The piston of a small air cylinder needs a soft stop at each end of its 4.5 mm stroke. One piece serves either end, so 40,000 are needed a year.

- It sits on the flat end wall of a 16 mm bore, the datum, round a spigot 10 mm across and 1.5 mm high. It must stay there without glue.
- The piston, 15.6 mm across, must stop 2 mm from the wall and never touch the spigot.
- It carries up to 141 N at rest, after impact at 50 to 170 mm/s.
- Air arrives at the edge of the bore and must reach the middle of a piston that rests on the stop.
- Light grease, dry air.

A ring of moulded polyurethane is soft enough to take the blow and can be stretched over the spigot. Its bore is 9.6 mm on a 10 mm spigot, so it holds itself. At 2 mm thick it stands 0.5 mm above the spigot, and the piston meets only the ring.

The ring is 13.5 mm across, which leaves an air space round it. Four lugs reach out to 15.7 mm and keep it centred in the bore, so each stroke pushes it home. They are 0.5 mm lower than the face.

Four grooves, 1.5 mm wide and 0.5 mm deep, cross the face between the lugs and let air in under a resting piston. About 59 mm² of face is left, so 141 N presses with 2.4 MPa. The groove floor and the lug tops share one level, and the mould parts there.

The model, in OpenSCAD:

```openscad
// Bumper.

$fn = 96;
eps = 0.01;

bumper_d = 13.5;
bumper_bore = 9.6;
bumper_l = 2;
lug_d = 15.7;  // four lugs keep a bumper centred in the bore, so that each stroke pushes it home
lug_w = 1.2;
vent_w = 1.5;  // air gets past a piston that lies on the bumper
vent_deep = 0.5;

module lugs() {
    linear_extrude(bumper_l - vent_deep) {
        square([lug_d, lug_w], center = true);
        square([lug_w, lug_d], center = true);
    }
}

module vents() {
    for (a = [45 : 90 : 315])
        rotate([0, 0, a])
            translate([bumper_d / 4, -vent_w / 2, bumper_l - vent_deep])
                cube([bumper_d / 2, vent_w, vent_deep + eps]);
}

module bumper() {
    difference() {
        union() {
            cylinder(d = bumper_d, h = bumper_l);
            lugs();
        }
        translate([0, 0, -eps])
            cylinder(d = bumper_bore, h = bumper_l + 2 * eps);
        vents();
    }
}

bumper();
```
